- A sliding nut that doesn't turn: a spindle screws through it to set a pipette's stroke.
- Datum: the flat ceiling of the bore, where a return spring presses the nut with 6.5 to 10 N at rest, depending on the setting. From there it travels 18 mm down.
- A click spring lies 23.7 mm below the ceiling.
- Bore at the ceiling: 17.4 mm across, with flats 7.95 mm either side of the axis and two ledges 7.2 mm out on one face. It widens downwards by 0.6° a side.
- Four ribs at 90° stand in the bore, 2.9 mm wide and reaching in to 6.55 mm radius at the ceiling.
- The bore's inside corners are rounded, 0.4 mm at the ceiling and 0.5 mm at the ribs. A 7 mm hole in the ceiling lets the spindle and the knob's nose through.
- Spindle: thread 5 × 0.5. Its hexagonal shoulder, 6 mm across flats, and a 5.9 mm knob nose are 18.9 mm apart; 13.9 mm of screw travel is needed between these stops.
- Torque about 16 N mm; steam.
- 20,000 pieces yearly.

The stops fix the height: 18.9 less 13.9 leaves 5 mm. At the bottom of its travel the nut then clears the click spring by 0.7 mm.

I mould it in PPS-GF40, which is stiff and keeps its size in steam. The 0.5 mm pitch is too fine to mould well, so the hole is cored, then drilled and tapped, for ten turns of thread.

Only the top 2.2 mm is a full flange, following the bore with 0.15 mm play. Below it a hub 8.4 to 8.8 mm across carries the thread and gives the hexagon a flat stop. Four slots, 3.1 mm wide, take the ribs with 0.1 mm a side at the ceiling. Lower down this grows to about 0.3 mm, which at 7 mm radius turns the nut by 2.4° and shifts the spindle by only 0.003 mm. Two flats at 7.3 mm leave room for the gate's stub.

The part in CadQuery (millimetres):

```python
"""Volume nut.

Its underside is at z = 0; its top, which meets the bore's ceiling, is at z = 5.
NUT_Z and STOP_Z are the heights of these two faces in the pipette.
"""

import cadquery as cq

SNAP_PLAY = 0.15  # the bore's ledges lie further out by this
ROOT_R = 0.4
SPINDLE_D = 5
NUT_Z = 165
STOP_Z = 170
GUIDES = 4

bore = SPINDLE_D

top = STOP_Z - NUT_Z
play = 0.15

hub = (
    cq.Workplane("XZ")
    .polyline([(0, 0), (4.2, 0), (4.4, top - 2.2), (0, top - 2.2)])
    .close()
    .revolve(360, (0, 0, 0), (0, 1, 0))
)

nut = (
    cq.Workplane("XY", origin=(0, 0, top))
    .circle(8.7 - play)
    .extrude(-2.2)
    # notches that clear the bore's two ledges
    .pushPoints([(side * (5.3 - play), 8.55 + SNAP_PLAY - play) for side in (-1, 1)])
    .rect(3, 3)
    .cutBlind(-2.2)
    .intersect(cq.Workplane("XY").box(2 * 7.3, 2 * 9, 2 * 6))  # room for the gate's stub
    .polarArray(8, 0, 360, GUIDES)
    .rect(2 * 2, 2 * 1.55)
    .cutBlind(-2.2)
    .union(hub)
    .edges("|Z or >Z")
    .fillet(ROOT_R)  # clear of the bore's round corners
    .cut(cq.Workplane("XY").circle(bore / 2).extrude(top))
)

result = nut
```
